This plate closes the back of the rear control console and hangs it on the carrier's end. Datum: the console's top edge on the centreline; x right, y outward, z up, in mm. The plate's outer face is y 0.

The carrier ends at y -6 and is 360 wide. Each of its side walls has 9 mm holes at y -20, z -10 and -44. The console's shell, 348 wide and 176 high, is welded to the plate. So are two upright ribs, 6 mm thick, that carry the fold-down step: they stand at x -101 and 101, from z -106 down to -176.

Inside sits a terminal box on M4 screws at x -84 and -24, z -30; its conduit comes through midway between them and needs 24 mm. A sensor lead's gland needs a 12 mm hole at (140, -150). A small cover plate on the carrier's side takes M4 screws at (-160, -135) and (-150, -159).

A 100 kg person on the console's fold-down step loads it up to 250 mm out. One per trolley.

The step sets the strength: 981 N at 270 mm from the screws is 265 N m. Shared by two walls, with screws 34 mm apart, it puts 3.9 kN on each M8. In 3 mm sheet that bears with 3900 / 24 = 162 MPa, acceptable for S235; 2 mm would reach 244.

So it is one 3 mm sheet, laser-cut and folded, and zinc plated once the console is welded. The upper 64 mm is 367 mm wide, and its ends fold back into two tabs that lap the outside of the carrier's walls. Below them the plate narrows to the shell's 348 mm and runs down the console's full height. The plate keeps 3 mm off the carrier's end, so the screws settle its place. The tabs are 361 mm apart inside, over the carrier's 360. Either part can come 0.5 mm off from folding, so tabs set 360 mm apart could be 1 mm too tight to go on. At 361 they still go on, and the screws draw them in.

The terminal box gets clearance holes. The small cover's holes are tapped in the sheet, as it carries no load. There is also a slot of 180 x 4 mm, 126 mm below the top. It ends 8 mm short of each rib that carries the step; a slot of 240 mm would reach x 120 on both sides and cut through the seams of both ribs.

The model, in OpenSCAD:

```openscad
// Rear console back.

$fn = 96;

T = 3;
HALF_ARM = 835;
PIN_OFF = 15;
PIVOT_Z = 329;
OPEN = 8.8;
PIN_RADIUS = norm([HALF_ARM, PIN_OFF]);
RISE = PIN_RADIUS * sin(OPEN);
TOP_Z = PIVOT_Z + 4 * RISE;
CARRIER_HALF = 180;
CARRIER_END = 981;
CARRIER_TOP = TOP_Z + 29;
CLIP_X = 54;
TAB_SCREWS = [for (z = [24, 58]) [CARRIER_END - 14, CARRIER_TOP - z]];  // y, z
TAB_PLAY = 0.5;  // between each tab and the carrier's wall, for folding; the screws draw it in
CONSOLE_REAR = 175;
CONSOLE_TOP = CARRIER_TOP - 14;
CONSOLE_Y = CARRIER_END + 2 * T;
REAR_CONSOLE_H = 176;
LEAD_HOLE = 12;
JUNCTION_AT = [-CLIP_X, -30];
JUNCTION_PITCH = 60;
REAR_GLAND = [140, -150];
REAR_SLOT = [0, -126, 180];  // x, z, length; it ends 8 short of the step's ribs
REAR_PLATE_SCREWS = [[-160, -135], [-150, -159]];
SIDES = [-1, 1];
eps = 0.01;

// Area within a face of the folded sheet, with bends of radius r about y = -2 * T.
module bend_outline(half, r, end) {
    hull() {
        for (s = SIDES)
            translate([s * (half - r), -2 * T]) circle(r);
        translate([-half, end]) square([2 * half, 1]);
    }
}

// Section of the folded sheet: the back and its two tabs. The inside radius is T.
module folded(out, end) {
    difference() {
        bend_outline(out, 2 * T, end);
        bend_outline(out - T, T, end - eps);
    }
}

module holes(d, centres) {
    for (c = centres)
        translate(c) circle(d = d);
}

module slot(length, d) {
    hull()
        holes(d, [for (s = SIDES) [s * (length - d) / 2, 0]]);
}

// Cuts an x, z pattern through the back.
module through_back() {
    rotate([90, 0, 0])
        translate([0, 0, -eps])
            linear_extrude(T + 2 * eps) children();
}

module console_back(height) {
    out = CARRIER_HALF + TAB_PLAY + T;
    top = CARRIER_TOP - CONSOLE_TOP - 10;
    difference() {
        translate([0, 0, top]) {
            translate([0, 0, -64])
                linear_extrude(64) folded(out, -33);
            translate([1 - CONSOLE_REAR, -T, -(height + top)])
                cube([2 * CONSOLE_REAR - 2, T, height + top]);
        }
        rotate([90, 0, 90])
            linear_extrude(2 * (out + eps), center = true)
                holes(9, [for (p = TAB_SCREWS) p - [CONSOLE_Y, CONSOLE_TOP]]);
        through_back() {
            holes(24, [JUNCTION_AT]);  // the conduit's way
            holes(4.5, [for (s = SIDES) JUNCTION_AT + [s * JUNCTION_PITCH / 2, 0]]);
        }
    }
}

difference() {
    console_back(REAR_CONSOLE_H);
    through_back() {
        holes(LEAD_HOLE, [REAR_GLAND]);
        holes(4, REAR_PLATE_SCREWS);
        translate([REAR_SLOT[0], REAR_SLOT[1]]) slot(REAR_SLOT[2], 4);
    }
}
```
